- Job: closes the front of a small indoor robot's base between a floor plate and a deck 120 mm apart, and takes knocks from shoes and furniture.
- Datum: middle of the outer face, at its foot.
- A post at either side leaves an opening 144 wide. Each post has a backing strip 8 mm long, lying 1.7 behind the outer face between heights 4 and 116.
- M3 screws come up through the floor and down through the deck, at ±61 across and 8.5 inward.
- Lidar: 76 across, its axis 43 inward, from height 104 up through the deck.
- Line scanner: 44 wide, 13 high, standing on the floor 3 behind the outer face. Its 34 mm window, centred at height 6.5, sees 120°.
- Cooling air must enter beside the scanner.
- 20 a year.

A flat web with a flange at top and bottom is stiff and gives both rows of screws something to hold. I cut it from 1.5 mm 5052, bend it twice and powder coat it. Clinch nuts in the flanges take the M3 screws. It is 143.5 long, which leaves 0.25 at each post.

The flanges are 18 deep, but the lidar stands only 5 mm behind the outer face. So the upper flange is left out over the middle 100 mm, and the web runs on to full height between two reliefs, 1.5 wide and 4 deep, where the bends end. The 21.75 mm of flange left at each end still holds its nut.

At the bottom a shallow arch, 100 wide and 14 high, serves scanner and air alike. It is nearly 13 high at the window's ends, above the window's top at 9.5. Its sides are square for the first 4 mm, where it crosses the bend.

The model, in CadQuery:

```python
"""Front panel."""

import cadquery as cq

CLINCH = {3: (4.2, 6.3, 1.5), 4: (5.4, 7.9, 2), 5: (6.4, 8.7, 2), 6: (8.7, 11, 4)}  # self-clinching nuts: hole, body, height
END_L = 144
SKIRT_H = 120
SHEET_T, SEAM, SCREW_LINE = 1.5, 0.25, 8.5
FLANGE, RELIEF_W, RELIEF_H = 18, 1.5, 4
ARCH_W, ARCH_H = 100, 14
END_SCREW_Y = 61
ON_FLOOR = (True, True, False)


def pair(pitch, centre=(0, 0)):
    return [(centre[0] + s * pitch / 2, centre[1]) for s in (-1, 1)]


END_NUTS = pair(2 * END_SCREW_Y, (0, SCREW_LINE))


def channel(length, nuts):
    """A skirt panel: a web with a flange and its nut holes at top and bottom; the inside radius is one thickness."""
    width = length - 2 * SEAM
    inside = (
        cq.Workplane("XY")
        .box(width, FLANGE, SKIRT_H - 2 * SHEET_T, centered=(True, False, False))
        .edges("|X and <Y").fillet(SHEET_T)
        .translate((0, SHEET_T, SHEET_T))
    )
    holes = cq.Workplane("XY").pushPoints(nuts).circle(CLINCH[3][0] / 2).extrude(SKIRT_H)
    return (
        cq.Workplane("XY")
        .box(width, FLANGE, SKIRT_H, centered=(True, False, False))
        .edges("|X and <Y").fillet(2 * SHEET_T)
        .cut(inside)
        .cut(holes)
    )


def arch():
    """The notch in the front panel's lower edge; it is square where it crosses the bend."""
    return (
        cq.Workplane("XZ")
        .moveTo(-ARCH_W / 2, RELIEF_H)
        .lineTo(-ARCH_W / 2, -FLANGE)
        .lineTo(ARCH_W / 2, -FLANGE)
        .lineTo(ARCH_W / 2, RELIEF_H)
        .threePointArc((0, ARCH_H), (-ARCH_W / 2, RELIEF_H))
        .close()
        .extrude(FLANGE, both=True)
    )


# the upper flange is left out at the lidar; the web runs on between two reliefs
opening = cq.Workplane("XY", origin=(0, 0, SKIRT_H - RELIEF_H)).box(ARCH_W, 2 * FLANGE, 2 * RELIEF_H, centered=ON_FLOOR)
web = cq.Workplane("XY", origin=(0, 0, SKIRT_H - RELIEF_H)).box(
    ARCH_W - 2 * RELIEF_W, SHEET_T, RELIEF_H, centered=(True, False, False)
)

panel = channel(END_L, END_NUTS).cut(opening).union(web).cut(arch())

result = panel
```
